Two of these join a removable battery pack to the wiring of a hand-held instrument, so 20,000 are used a year.

- Mounting: a plastic floor 1.6 mm thick with a 2.0 mm round hole. A backing wall 4 mm high stands 0.1 mm behind the hole's centre.
- Terminal: flat, 4 mm wide, 1 to 4 mm above the floor. It faces the wall at 6.9 mm, at 6.8 mm when pushed to its stops, and at up to 8.9 mm with the shortest pack.
- The pack is lowered in from above and must not catch.
- Stay below 10.4 mm above the floor.
- Carries 0.9 A to a wire soldered under the floor.
- The contact goes in from above and must stay when the pack is pulled out.

The 2 mm spread in pack length rules out a stiff tab, so I fold a strip 4 mm wide and 0.2 mm thick into a hairpin. It rises along the wall, turns over by 162° and comes down leaning toward the terminal. Its curled end touches at 2.5 mm, the terminal's middle. The round top, 9.9 mm high, lets the pack slide down past it.

That is the fitted shape, reaching 6.9 mm. The press leaves the bend 24° more open, so the free contact reaches about 9.4 mm and still presses on the shortest pack.

Hard 301 strip gives the spring. The inside radius of 2.5 mm is over twelve times the thickness, so the hard strip bends without cracking.

The tail is a light press in the hole. Shoulders stand on the floor, and barbs 2.5 mm across catch just below it. The narrow end takes the wire, and nickel plating makes it solder well.

The model, in build123d:

```python
"""Battery contact, as fitted: x = 0 is the top of the floor and +x is up; z = 0 is the face of the backing wall and +z points to the terminal."""

from math import copysign, radians, tan
from build123d import *

DRAFT = 1
WALL = 1.6
CONTACT_TAIL = 4
CONTACT = {"t": 0.2, "r": 2.5, "k": 0.5, "bends": [(7.2, 162), (19.5, 50)]}


def block(xs, ys, z0, z1, draft=DRAFT):
    """A block that has the given plan at z0 and narrows toward z1."""
    lean = abs(z1 - z0) * tan(radians(draft))
    rims = [Wire.make_polygon([(xs[0] + d, ys[0] + d, z), (xs[1] - d, ys[0] + d, z), (xs[1] - d, ys[1] - d, z), (xs[0] + d, ys[1] - d, z)]) for z, d in ((z0, 0), (z1, lean))]
    return Solid.make_loft(rims, ruled=True)


def outline(corners):
    """A face through corners (x, y) or (x, y, radius)."""
    face = Face(Wire.make_polygon([c[:2] for c in corners]))
    for x, y, radius in (c for c in corners if len(c) == 3):
        face = face.fillet_2d(radius, [face.vertices().sort_by_distance((x, y, 0))[0]])
    return face


def allowance(sheet, angle):
    return radians(abs(angle)) * (sheet["r"] + sheet["k"] * sheet["t"])


def folded(flat, sheet):
    """The flat blank, bent across x."""
    parts, place = [], Location()
    for x, angle in sheet["bends"]:
        done, end = flat - block((x, 99), (-50, 50), -1, 5, 0), x + allowance(sheet, angle)
        z = sheet["t"] + sheet["r"] if angle > 0 else -sheet["r"]
        axis = Axis((x, 0, z), (0, -copysign(1, angle), 0))
        knees = [Solid.revolve(face, abs(angle), axis) for face in done.faces().group_by(Axis.X)[-1]]
        parts += [place * part for part in (*done.solids(), *knees)]
        place *= Pos(x, 0, z) * Rot(0, -angle, 0) * Pos(-end, 0, -z)
        flat -= block((-99, end), (-50, 50), -1, 5, 0)
    return Part() + [*parts, *(place * flat).solids()]


def both_sides(half):
    return half + [(c[0], -c[1], *c[2:]) for c in half[::-1]]


CONTACT_FLAT = both_sides([(-CONTACT_TAIL, -0.6, 0.3), (-2.6, -0.6), (-WALL - 0.1, -1.25), (-WALL - 0.1, -1.02), (0, -1.02), (0, -2, 0.3), (22.4, -2, 0.3)])

with BuildPart() as flat:
    extrude(outline(CONTACT_FLAT), CONTACT["t"], (0, 0, 1))

result = folded(flat.part, CONTACT)
```
